- Backs the front rubber blade of a floor scrubber's drying tool.
- Datum: the floor under the blade's unbent edge, and the middle of the blade's rear face.
- The blade is 3 mm thick, 64 high and 592 wide, curved to a radius of 671 mm with its hollow side forward. Six 4.5 mm holes at half height, 75, 160 and 262 to each side, let it be turned over when worn. A thin steel band in front clamps it.
- Above is a flat stainless plate, underside at 67 mm, which carries this part.
- A 35 mm suction tube stands behind, its centre 22.5 from the datum.
- At work the blade sinks 3 mm and folds back; at least 10 mm must stay free under the wall.
- Cleaners change blades bare-handed, without tools, in dirty water.
- 400 a year.

A long strip of constant section on one radius is a job for the rolls. I take stainless flat bar, 50 × 4, and roll it to 671 mm. A strip cut from sheet would come with sharp long edges, and hands work here; the bar is bought with its edges rounded to 0.5, so only the two sawn ends and the drilled holes need deburring.

The tube's front lies 5 mm behind the blade's face, so 4 mm is about the thickest wall that fits. It also gives the M4 thumb screws 4 mm of thread in the wall itself, and nobody has to hold a nut. The six threads lie 32 above the floor, at the blade's half height, so a turned blade fits the same holes.

Fifty millimetres of height reaches from the top plate down to 17 above the floor. With the blade sunk by 3 there are 14 left. The wall is welded under the plate, and the welded body is powder-coated with the threads plugged.

The model, in build123d:

```python
"""Squeegee front wall. x runs to the rear and z up from the floor; the middle of the blade's rear face lies at x = 481.5, y = 0."""

import math
from build123d import *

PLATE = 4
TOOL_TOP = 75  # height of the top of a 4 mm carrier, which lies on the plate above this wall
SQUEEGEE_HALF, SQUEEGEE_TOP, WALL_LOW = 296, TOOL_TOP - PLATE, 17  # the walls are flat bar 50 x 4
FRONT_ARC, REAR_ARC = (481.5, 671), (523, 505)  # each wall's leading face: x at the middle, radius
BLADE_H = 64
EDGE_BREAK, BAR_EDGE = 0.3, 0.5  # a hand changes the blades, so cut edges are broken, and walls and bands are of round-edge stock
BAND_Z = BLADE_H / 2  # a worn blade is turned over
BLADE_SCREW_Y = (-262, -160, -75, 75, 160, 262)
FRONT_WALL, REAR_WALL = ((arc, 0, PLATE, WALL_LOW, SQUEEGEE_TOP - PLATE, SQUEEGEE_HALF - short) for arc, short in ((FRONT_ARC, 0), (REAR_ARC, 2)))


def polar(radius, degrees):
    return radius * math.cos(math.radians(degrees)), radius * math.sin(math.radians(degrees))


def round_off(before, corner, after, radius):
    """Start, middle and end of the arc that rounds a corner."""
    if not radius:
        return [corner]
    a, b = (before - corner).normalized(), (after - corner).normalized()
    half = math.acos(a.dot(b)) / 2
    return [corner + a * (radius / math.tan(half)), corner + (a + b).normalized() * (radius / math.sin(half) - radius), corner + b * (radius / math.tan(half))]


def outline(corners):
    """A closed outline through corners (x, y) or (x, y, radius)."""
    points = [Vector(*c[:2]) for c in corners]
    arcs = [round_off(points[k - 1], points[k], points[(k + 1) % len(points)], sum(c[2:])) for k, c in enumerate(corners)]
    with BuildSketch() as sketch:
        with BuildLine():
            for before, arc in zip(arcs[-1:] + arcs, arcs):
                if (arc[0] - before[-1]).length > 1e-6:
                    Line(before[-1], arc[0])
                if len(arc) > 1:
                    ThreePointArc(*arc)
        make_face()
    face = sketch.face()
    return face if face.normal_at().Z > 0 else -face


UP = (0, 0, 1)


def arc_point(arc, out, y):
    """The point out mm behind a wall's leading face, on the radius that meets that face at y."""
    x, r = arc
    dx, dy = polar(r + out, math.degrees(math.asin(y / r)))
    return x - r + dx, dy


def arc_plane(arc, out, y, z, way):
    """There, a plane that looks to the rear (way 1) or to the front (way -1)."""
    dx, dy = polar(way, math.degrees(math.asin(y / arc[1])))
    return Plane((*arc_point(arc, out, y), z), x_dir=(-dy, dx, 0), z_dir=(dx, dy, 0))


def curved_strip(arc, out, thick, low, high, half, hole, edge=0):
    """A strip that follows a wall of the squeegee, with the holes for the blade's screws. edge: the radius of a steel bar's long edges."""
    x, r = arc
    angle = math.degrees(math.asin(half / r))
    with BuildPart() as strip:
        with BuildSketch(Plane((x - r, 0, 0), x_dir=(*polar(1, -angle), 0), z_dir=(*polar(1, -angle - 90), 0))):
            add(outline([(r + out, low, edge), (r + out + thick, low, edge), (r + out + thick, high, edge), (r + out, high, edge)]))
        revolve(axis=Axis((x - r, 0, 0), UP), revolution_arc=2 * angle)
        if edge:
            left, *_, right = strip.faces().sort_by(Axis.Y)
            fillet(left.edges() + right.edges(), EDGE_BREAK)
        with Locations(*[arc_plane(arc, out, y, BAND_Z, 1) for y in BLADE_SCREW_Y]):
            Cylinder(hole / 2, 4 * thick, mode=Mode.SUBTRACT)
    return strip.part


result = curved_strip(*FRONT_WALL, 4, BAR_EDGE)
```
